Two thin drive shafts run past a servo motor inside a robot's forearm, one each side. They need a bearing at the motor's rear end, or they will whip at 6,900 rpm. Design the plate that holds both bearings.

Datum is the motor's axis. The shafts are parallel to it, 80 mm to each side. Each bearing is 20 x 32 x 7 mm and goes in from the motor's side; behind it the shaft continues as a 24 mm tube. The motor's round end cap, 120 mm in diameter, is true to its shaft and may be used for centring. Four M8 posts end at the plate, on a 145 mm circle at 45° to the line of the shafts.

The hollow around it is about 155 x 215 mm, long side along the line of the shafts, with well-rounded corners. Loads are only those of unbalance. It stays dry. 40 a year.

What counts is that both bearings lie exactly 80 mm from the motor's axis. So the plate centres itself on the end cap with a 120.12 mm bore, and that bore and the two bearing seats are milled in one set-up. The posts' 9 mm holes only clamp it.

With so little load, 12 mm of 6061-T6 is enough. The outline is laser-cut, 136 x 202 mm, with its corners cut off at a slant to follow the rounded hollow. Each seat is 31.99 mm in diameter and 7 mm deep, a light press for the bearing. The 28 mm hole behind it leaves a shoulder and clears the turning tube by 2 mm all round.

The tight spot is between the centre bore and each seat, where just under 4 mm of metal remains, and 2 mm at the chamfered edges. That is acceptable for unbalance forces, but the seats must be bored gently.

CAD program (CadQuery, mm):

```python
"""Steady plate. On four posts, centred on the cap of the motor of axis 6; Z points rearward."""

import cadquery as cq

WIDE_PLAY = 0.12  # added to the end cap's diameter for the centring bore
SEAT = 0.01
LEAD = 0.5  # lead-in chamfers
WRIST_GEARS = (2, 24, 56, 20)
SHAFT_Z = WRIST_GEARS[0] * (WRIST_GEARS[1] + WRIST_GEARS[2]) / 2

MOTOR_FRAME = 130
SCREW_PCD, SCREW_CLEARANCE = 145, 9
BEARING_6804 = (20, 32, 7)

STEADY_T = 12
STEADY_HALF = [(68, -52), (68, 52), (16, 101), (-16, 101)]
DRIVE_TUBE = (24, 19)

plate = (
    cq.Workplane("XY")
    .polyline(STEADY_HALF + [(-x, -y) for x, y in STEADY_HALF])
    .close()
    .extrude(STEADY_T)
    .edges("|Z")
    .fillet(12)
)

# The centring bore and the bearing seats, sunk from the front face
plate = (
    plate.faces("<Z")
    .workplane(origin=(0, 0, 0))
    .hole(MOTOR_FRAME - 10 + WIDE_PLAY)
    .faces("<Z")
    .workplane(origin=(0, 0, 0))
    .pushPoints([(0, -SHAFT_Z), (0, SHAFT_Z)])
    .cboreHole(DRIVE_TUBE[0] + 4, BEARING_6804[1] - SEAT, BEARING_6804[2])
)
plate = (
    plate.faces("<Z")
    .edges("%CIRCLE")
    .filter(lambda e: e.radius() > 15)
    .chamfer(2 * LEAD)
)

# Clearance holes for the motor's screws
plate = (
    plate.faces("<Z")
    .workplane(origin=(0, 0, 0))
    .polarArray(SCREW_PCD / 2, 45, 360, 4)
    .hole(SCREW_CLEARANCE)
)

result = plate
```
